- Carries the sack under the needle of an overedge sewing head. The seam forms here, 10 mm deep, and slides off to the rear.
- Datum: needle axis; x to the right, y to the rear. The needle is 4 mm thick.
- It lies flush in a recess 2.8 mm deep, from x −19.1 to 13.1, with its rear end at y 85.1 rounded at R 15.1. Only behind about y 17 is there support. In front, a cover's edge passes at y −26.5; from x −2.5 it slants back to x 21.5, y −12.5.
- Two M3 threads at x −3, y 63 and 76.
- Feed teeth come up from below in two rows 6 mm wide: centred on x −10 from y −10 to 45, and on x 3.5 from y 30 to 45. They travel up to 8 mm each way.
- A thread spreader rises beyond x 10, between y −4 and 13.
- The feet press with 70 N, as far forward as y −4. The needle drives into the sack with up to 150 N. Jute rubs all day.
- A wick below x −3, y 52 needs oil.
- 400 a year.

Jute wears the surface, so I cut the plate from 16MnCr5, countersink it, then case-harden and grind it. At 2.8 mm it fills the recess.

The feed slots are 7 mm wide, 0.5 mm clear on each side, and run 11 mm ahead of the rows and 10 mm behind. The needle slot is 5 mm wide. It opens to the right behind a tongue whose edge is at x 10: the stitches close round this tongue and slip off its rear end. The same opening lets the spreader up.

These cuts leave only 5.5 + 4 = 9.5 mm of metal across the overhang at y 13. With all 70 N at y −4, the moment is 70 × 17 = 1,190 N mm, and the needle's thrust adds 150 × 13 = 1,950 N mm. Shared over the 9.5 mm, the stress is 3,140 / (9.5 × 2.8² / 6) = 253 MPa. The 4 mm strip beside the needle takes more than its share: with the whole thrust and half the feet's load it sees (1,950 + 595) / (4 × 2.8² / 6) = 487 MPa. The core of the hardened steel yields at about 600 MPa, so a single push doesn't bend the plate for good, though the margin is modest.

But the load comes at every stitch, so fatigue decides. The stress swings by 243 MPa either way about a mean of 243 MPa. The core bears about 450 MPa in reversed bending and breaks at about 900 MPa, so this takes up 243 / 450 + 243 / 900 = 81% of what it endures. The notch effect of the slot's corner and the twist from the needle, which pushes beside the strip, come on top. The hard skin helps, but I have no figure for it, so the plate's life is not yet shown. Before the first batch, a finished plate must take both loads together ten million times without a crack.

Two M3 countersunk screws sit behind the slots; their heads are sunk, so the sack slides over them. A 2.5 mm hole passes oil to the wick.

The part in FreeCAD (millimetres):

```python
"""Throat plate. The needle's axis is at x 0, y -27, and the sewing surface at z 114."""

import FreeCAD as App
import Part
from FreeCAD import Vector

TABLE = 114
PLATE_T = 6
UNDER = TABLE - PLATE_T
THROAT_W, THROAT_T, THROAT_FRONT, THROAT_END = 32, 2.8, -52, 58
NEEDLE_Y = -27
FEED_X = -3
DOG_ROWS = [(-10, -37), (3.5, 3)]
DOG_END = 18
ROW_W = 6
SEAM = 10
DOG_ROOM = (11, 10)  # ahead of the rows and behind them, for every stitch length

THROAT_SCREWS = [(FEED_X, y) for y in (36, 49)]
FEED_OIL = (FEED_X, 25)


def pad(corners, z0, z1):
    """A prism through corners (x, y), or (x, y, radius) where they are rounded."""
    points = [Vector(c[0], c[1], z0) for c in corners]
    outline = Part.makePolygon(points + points[:1])
    body = Part.Face(outline).extrude(Vector(0, 0, z1 - z0))
    for c in corners:
        if len(c) == 3:
            middle = Vector(c[0], c[1], (z0 + z1) / 2)
            corner = min(body.Edges, key=lambda e: e.CenterOfMass.distanceToPoint(middle))
            body = body.makeFillet(c[2], [corner])
    return body


half = THROAT_W / 2
plate = pad(
    [
        (FEED_X - half, THROAT_FRONT),
        (FEED_X, THROAT_FRONT),
        (FEED_X + half, THROAT_FRONT + 9),
        (FEED_X + half, THROAT_END, half - 1),
        (FEED_X - half, THROAT_END, half - 1),
    ],
    TABLE - THROAT_T,
    TABLE,
)

for x, y in DOG_ROWS:
    x0, x1 = x - (ROW_W + 1) / 2, x + (ROW_W + 1) / 2
    y0, y1 = y - DOG_ROOM[0], DOG_END + DOG_ROOM[1]
    plate = plate.cut(
        pad([(x0, y0, 1.6), (x1, y0, 1.6), (x1, y1, 1.6), (x0, y1, 1.6)], UNDER, TABLE)
    )

# needle slot, stitch tongue and the spreader's way
plate = plate.cut(
    pad(
        [
            (-2.5, NEEDLE_Y - 3, 2.4),
            (2.5, NEEDLE_Y - 3, 2.4),
            (2.5, -20, 1.5),
            (SEAM, -23, 3),
            (SEAM, -31, 2),
            (20, -31),
            (20, -14),
            (-2.5, -14, 2),
        ],
        UNDER,
        TABLE,
    )
)

for x, y in THROAT_SCREWS:
    plate = plate.cut(Part.makeCylinder(3.4 / 2, PLATE_T, Vector(x, y, UNDER)))
    plate = plate.cut(Part.makeCone(3.4 / 2, 6.8 / 2, 1.7, Vector(x, y, TABLE - 1.7)))

plate = plate.cut(Part.makeCylinder(2.5 / 2, PLATE_T, Vector(*FEED_OIL, UNDER)))  # for oil

result = plate
Part.show(result)
```
